- In a centrifugal blower, this part peels the air off the wheel and turns it into the outlet, so that it doesn't go round again.
- Datum: the wheel's axis; y towards the outlet, z up.
- Wheel: 203 mm in diameter, 203 mm wide.
- The housing's side walls have inner faces 232 mm apart. Each has two 4.8 mm screw holes, at y 124, z −50 and 5.
- The housing's floor slopes up towards the outlet: z −133 at y 17, z −71 at y 165.
- The wheel goes in through the outlet, so this part must be fitted after it and come out again for service.
- Load: air pressure, under 10 N. Cold, damp air, and no sharp edge towards the wheel.
- Two per unit, 6,000 a year.

A plate across the outlet's lower part does the work. It stands upright at y 113, which leaves 11.5 mm to the wheel, or about 6 % of its diameter. A smaller gap would return less air but tends to whistle; sound is still to be tested.

The upper edge is rolled over with a 10 mm inner radius and runs on towards the outlet, falling at 30°. The air meets a round nose instead of a raw edge. The plate's lower edge stops about 1 mm above the sloping floor.

It is punched from 1 mm galvanised steel and folded. The load is too small to ask for more, and the zinc stands the damp.

At each side a tab, 20 mm deep and 79 mm high, lies against the housing wall. Two 3.2 mm pilots in each take tapping screws from outside, so the part comes out without disturbing the housing's own seams.

CAD program (CadQuery, mm):

```python
"""Cut-off."""

from math import cos, radians, sin, tan
import cadquery as cq

T = 1
KNEE = 2 * T
LIP = 12
PILOT = 3.2
SCROLL_W = 232
CUTOFF_Y, CUTOFF_Z, CUTOFF_NOSE, CUTOFF_LEG, CUTOFF_TAB = 113, (-91.5, 55), 10, 40, 20
CUTOFF_SCREWS = [(CUTOFF_Y + 11, z) for z in (-50, 5)]

side, (low, high) = SCROLL_W / 2, CUTOFF_Z
tip = (CUTOFF_Y + CUTOFF_LEG * cos(radians(30)), high - CUTOFF_LEG * sin(radians(30)))
outer = CUTOFF_NOSE + T
nose = (CUTOFF_Y + outer, high - outer * tan(radians(60)))


def on_nose(r, angle):
    return nose[0] + r * cos(radians(angle)), nose[1] + r * sin(radians(angle))


# Wall with its rounded nose and sloping leg
sheet = (
    cq.Workplane("YZ")
    .moveTo(CUTOFF_Y, low)
    .lineTo(*on_nose(outer, 180))
    .threePointArc(on_nose(outer, 120), on_nose(outer, 60))
    .lineTo(*tip)
    .lineTo(tip[0] - T * cos(radians(60)), tip[1] - T * sin(radians(60)))
    .lineTo(*on_nose(CUTOFF_NOSE, 60))
    .threePointArc(on_nose(CUTOFF_NOSE, 120), on_nose(CUTOFF_NOSE, 180))
    .lineTo(CUTOFF_Y + T, low)
    .close()
    .extrude(side - KNEE, both=True)
)

# Screw tabs, bent back at both ends
bottom, top = CUTOFF_SCREWS[0][1] - LIP, CUTOFF_SCREWS[1][1] + LIP
inside = (
    cq.Workplane("XY", origin=(0, CUTOFF_Y + T, bottom))
    .box(SCROLL_W - 2 * T, CUTOFF_TAB - T, top - bottom, centered=(True, False, False))
    .edges("|Z and <Y")
    .fillet(KNEE - T)
)
tabs = (
    cq.Workplane("XY", origin=(0, CUTOFF_Y, bottom))
    .box(SCROLL_W, CUTOFF_TAB, top - bottom, centered=(True, False, False))
    .edges("|Z and <Y")
    .fillet(KNEE)
    .cut(inside)
)

pilots = cq.Workplane("YZ").pushPoints(CUTOFF_SCREWS).circle(PILOT / 2).extrude(side + T, both=True)

result = sheet.union(tabs).cut(pilots)
```
